The white skirt of a serving robot is made of a front and a rear half, 3 mm ABS, which meet at each side with a 0.15 mm gap. Behind the right-hand gap, 60 robots a year need a part that joins both halves and keeps them flush. Heights are from the floor: the rear half begins at 630 mm, and a ring inside the skirt's top begins at 816. The seam runs 15 mm behind the drive axle. The skirt's outside there lies 170 mm from the middle at a height of 660, 147 at 730 and 122 at 790. It carries only the skirt's own weight and knocks from passers-by.

The skirt curves inward as it rises, so a flat strip would touch it only in places. Printing the strip in ABS lets its face follow the skin, 0.2 mm behind it for the glue, and ABS bonds well to ABS.

It reaches from 635 to 814 mm, which leaves 2 mm to the ring above. It is 30 mm wide, 15 mm to each side of the seam, and 3 mm thick.

Right behind the gap the face steps back by 1 mm over a width of 2 mm. This groove catches surplus glue before it is squeezed out through the visible seam. Behind the groove an 8 mm wide spine stands 5 mm further into the skirt. It makes up for the groove and stiffens the joint along its length.

The part in CadQuery (millimetres):

```python
"""Right upper strip."""

import math
import cadquery as cq

WALL = 3
BOND = 0.2
DRAFT = 1.4  # degrees, of each half shell from its parting
PARTING = 15
SIDES = (1, -1)  # back, front
SKIRT = [
    (130, 236, -260, 254, 2, 2),
    (175, 234, -258, 252, 2, 2),
    (275, 225, -250, 241, 2.05, 2),
    (405, 210, -246, 226, 2.15, 2.05),
    (535, 194, -237, 210, 2.25, 2.1),
    (660, 170, -217, 190, 2.35, 2.15),
    (730, 147, -196, 171, 2.4, 2.2),
    (790, 122, -166, 132, 2.6, 2.3),
    (830, 112, -144, 96, 2.8, 2.4),
    (855, 109, -134, 80, 2.8, 2.4)]
STRIP_HALF, STRIP_T, SPINE, SPINE_T, STRIP_Z = 15, 3, 4, 7, (635, 814)  # strip that backs the skirt's side seam
FAR = 2000


def smooth(rows, count):
    """Rows at even steps, on curves that pass through the given ones and never overshoot them."""
    steps = [math.hypot(b[0] - a[0], max(abs(v - u) for u, v in zip(a[1:4], b[1:4]))) for a, b in zip(rows, rows[1:])]
    rates = [[(v - u) / h for u, v in zip(a, b)] for a, b, h in zip(rows, rows[1:], steps)]
    slopes = [rates[0], *([2 * p * q / (p + q) if p * q > 0 else 0 for p, q in zip(a, b)] for a, b in zip(rates, rates[1:])), rates[-1]]
    out = []
    for i in range(count):
        s, k = i * sum(steps) / (count - 1), 0
        while k < len(steps) - 1 and s > steps[k]:
            s, k = s - steps[k], k + 1
        t, h = s / steps[k], steps[k]
        out.append([(1 + 2 * t) * (1 - t) ** 2 * a + t * (1 - t) ** 2 * h * p + t * t * (3 - 2 * t) * b + t * t * (t - 1) * h * q
                    for a, b, p, q in zip(rows[k], rows[k + 1], slopes[k], slopes[k + 1])])
    return out


def rim(row, lean, side, spans=16):
    """Points along the front (side -1) or back (1) half of a row's outline."""
    z, half, front, back, n_front, n_back = row
    n, depth = (n_back, back - PARTING) if side > 0 else (n_front, PARTING - front)
    points = []
    for k in range(spans + 1):
        c, s = math.cos(k * math.pi / spans), math.sin(k * math.pi / spans) * (0 < k < spans)
        r = (abs(c) ** n + s**n) ** (-1 / n)
        x = side * (half - lean * depth * r * s) * r * c
        points.append(cq.Vector(x, PARTING + side * depth * r * s, z))
    return points, depth * math.pi / spans


def sections(rows, count=26):
    """Each section's row with the lean of its flanks, which gives the draft."""
    rows = smooth(rows, count)
    near = [(rows[max(k - 1, 0)], rows[min(k + 1, count - 1)]) for k in range(count)]
    return [(row, math.tan(math.radians(DRAFT)) * min(math.hypot(1, (b[1] - a[1]) / (b[0] - a[0])), 4)) for row, (a, b) in zip(rows, near)]


def hull(side, by, past):
    """The front (side -1) or back (1) half of the skirt's body, grown by a wall, and run on past the parting."""
    rims = [(*rim(row, lean, side), lean) for row, lean in sections(SKIRT)]
    wires = []
    for k, (points, step, lean) in enumerate(rims):
        below, above, last = rims[max(k - 1, 0)][0], rims[min(k + 1, len(rims) - 1)][0], len(points) - 1
        start, end = cq.Vector(-side * lean, side, 0), cq.Vector(-side * lean, -side, 0)
        grown = []
        for i, p in enumerate(points):
            along = start if i == 0 else end if i == last else points[i + 1] - points[i - 1]
            normal = along.cross(above[i] - below[i]).normalized()
            out = cq.Vector(normal.x, normal.y * (0 < i < last), normal.z * (0 < k < len(rims) - 1))
            grown.append(p + out * (by / out.dot(normal)))
        curve = cq.Edge.makeSpline(grown, tangents=[start * step, end * step], parameters=list(range(last + 1)), scale=False)
        corners = [grown[-1], grown[-1] + end * past, grown[0] - start * past, grown[0]]
        wires.append(cq.Wire.assembleEdges([curve, *(cq.Edge.makeLine(a, b) for a, b in zip(corners, corners[1:]))]))
    return cq.Workplane(obj=cq.Solid.makeLoft(wires))


def lining(side, outside, thickness, within):
    """A wall that follows one half of the skirt's body, within a box."""
    return hull(side, outside, 2 * SPINE).intersect(within).cut(hull(side, outside - thickness, 2 * SPINE))


def behind_seam(front, back):
    """The room behind the left seam, between these depths."""
    low, high = STRIP_Z
    return cq.Workplane("XY", origin=(0, front, low)).box(FAR, back - front, high - low, centered=False)


def make_left_upper_strip():
    """A wall behind both halves of the skirt. Behind the seam it steps back as a spine, which leaves a groove for the glue."""
    face = -WALL - BOND
    strip = lining(-1, face - 1, SPINE_T, behind_seam(PARTING - SPINE, PARTING + SPINE))
    for side in SIDES:
        front, back = sorted((PARTING + side, PARTING + side * STRIP_HALF))
        strip = strip.union(lining(side, face, STRIP_T, behind_seam(front, back)))
    return strip


result = make_left_upper_strip().mirror("YZ")
```
